- Load deck of a site carrier: 100 kg of rubble, bags or tools, tipped 50° to the rear.
- Datum: hinge axis. The load surface lies 72 above it.
- Two 25 mm cross tubes are welded underneath, 540 and 32.5 ahead of the axis, with two ribs between them, 15 either side of centre.
- Fixed frame below: its top is 15 above the axis.
- Neighbours: side brackets at ±265, posts 660 ahead, a lift platform passing 90 behind. Keep 25 mm for fingers.
- Tipped, the rear lip must stand more than 67 behind the axis.
- Baskets bolt on with four M10: ±215, 600 and 80 ahead.
- Shovels, rain. 40 a year.

Rubble and shovels call for steel, and tubes and ribs are to be welded on, so this is 2 mm S235, laser-cut, folded and powder-coated after welding.

The size comes from the finger gaps. At 480 wide it keeps 25 to the brackets, and it runs from 630 ahead of the axis to 50 behind, which leaves 30 and 40. At 50° the lip stands 50 × cos 50° + 72 × sin 50° = 87 behind the axis, past the required 67.

All four edges turn down 25. The skirts stiffen the rim, nearly hide the tubes and still stop 32 above the frame. They end short of the corners, which stay open, so no corner needs welding.

Between ribs and skirts the sheet spans about 225. An even 100 kg is 3 kPa and bends such a strip 0.7 mm. Four 11 mm holes take the baskets.

The part in CadQuery (millimetres):

```python
"""Tipping plate.

x runs across, y to the rear, z up. The hinge axis lies at y = 880, z = 545.
"""

import cadquery as cq

SIDES = (-1, 1)
CLEAR = {2: 2.5, 3: 3.4, 4: 4.5, 5: 5.5, 6: 6.6, 8: 9, 10: 11, 20: 21}  # clearance holes
SKIN = 2
FINGER_GAP = 25  # ISO 13854
BODY_HALF = 265
PLATE_HALF = BODY_HALF - FINGER_GAP
PLATE_FRONT = 250
PLATE_REAR = 930
PLATE_TOP = 617
PLATE_SKIRT = 25
PLATE_UNDER = PLATE_TOP - SKIN
BASKET_HOLES = [(s * 215, y) for s in SIDES for y in (280, 800)]

middle = (PLATE_FRONT + PLATE_REAR) / 2
half_depth = (PLATE_REAR - PLATE_FRONT) / 2


def fold(plane, half_width, half_length):
    """Sheet with a skirt folded down at both sides, drawn across the bends; the inside bend radius is SKIN."""
    bend = 2 * SKIN
    shoulder = PLATE_TOP - bend
    flat = half_width - bend
    inside = half_width - SKIN
    return (
        cq.Workplane(plane, origin=(0, middle, 0))
        .moveTo(half_width, low)
        .lineTo(half_width, shoulder)
        .tangentArcPoint((flat, PLATE_TOP), relative=False)
        .lineTo(-flat, PLATE_TOP)
        .tangentArcPoint((-half_width, shoulder), relative=False)
        .lineTo(-half_width, low)
        .lineTo(-inside, low)
        .lineTo(-inside, shoulder)
        .tangentArcPoint((-flat, PLATE_UNDER), relative=False)
        .lineTo(flat, PLATE_UNDER)
        .tangentArcPoint((inside, shoulder), relative=False)
        .lineTo(inside, low)
        .close()
        .extrude(half_length, both=True)
    )


low, set_back = PLATE_TOP - PLATE_SKIRT, 3 * SKIN  # the skirts stop short of the open corners
plate = fold("XZ", PLATE_HALF, half_depth - set_back).union(
    fold("YZ", half_depth, PLATE_HALF - set_back)
)
basket_holes = (
    cq.Workplane("XY", origin=(0, 0, PLATE_UNDER))
    .pushPoints(BASKET_HOLES)
    .circle(CLEAR[10] / 2)
    .extrude(SKIN)
)

result = plate.cut(basket_holes)
```
